A motor spindle of stainless steel, threaded M20 x 2.5, needs a travelling nut that shows and enforces its end of travel: 11.9 mm each way.

From the spindle's axis: the mount's wall lies at 26 to 30 mm on one side, with a slot 5.2 mm wide along the travel. A shoulder screw in your part rides in it, stops the nut from turning and works the limit switches. Its shoulder is 5 mm in diameter and 16 long, with an M4 x 6 thread.

Opposite, at 15 mm radius, a pressed-in spring pin, 4 x 20 mm, must stand out at least 3 mm from both faces. At each end a dog on the spindle strikes it sideways with up to 61 N. At most 13 mm of thread length is free for the nut. Lightly greased, moved all day; 600 a year.

Brass on stainless steel runs quietly and does not seize when the grease is thin, which two stainless parts might. C360 is turned, tapped M20 x 2.5 and cross-drilled.

The length is 12 mm, within the 13 mm of thread that is free; the 20 mm pin then stands out 4 mm on each side.

The diameter is 42 mm. At 15 mm radius the pin's 4 mm hole has 3 mm of brass toward the thread and 4 mm toward the outside. The nut still clears the mount's wall by 5 mm, and the screw's 16 mm shoulder reaches from 21 to 37 mm, right through the slotted wall.

When a dog strikes, the stall torque of 61 N × 15 mm = 0.91 N m ends in the slot, about 28 mm from the axis, as 33 N on the shoulder screw. Its M4 hole is 7.5 mm deep, enough for the 6 mm thread, and stops 3.5 mm short of the main thread.

The part in OpenSCAD (millimetres):

```openscad
// Limit nut.

$fn = 96;

LEAD_D = 20;
NUT_D = 42;
NUT_T = 12;
FLAG_IN = 7.5;
STOP_R = 15;
STOP_D = 4;
FLAG_D = 4;
eps = 0.01;

module through_hole(d) {
    cylinder(d = d, h = NUT_T + 2 * eps, center = true);
}

difference() {
    cylinder(d = NUT_D, h = NUT_T, center = true);

    through_hole(LEAD_D);

    // blind hole for the flag, in from the rim
    translate([0, NUT_D / 2 - FLAG_IN, 0])
        rotate([-90, 0, 0])
            cylinder(d = FLAG_D, h = FLAG_IN + eps);

    translate([0, -STOP_R, 0])
        through_hole(STOP_D);
}
```
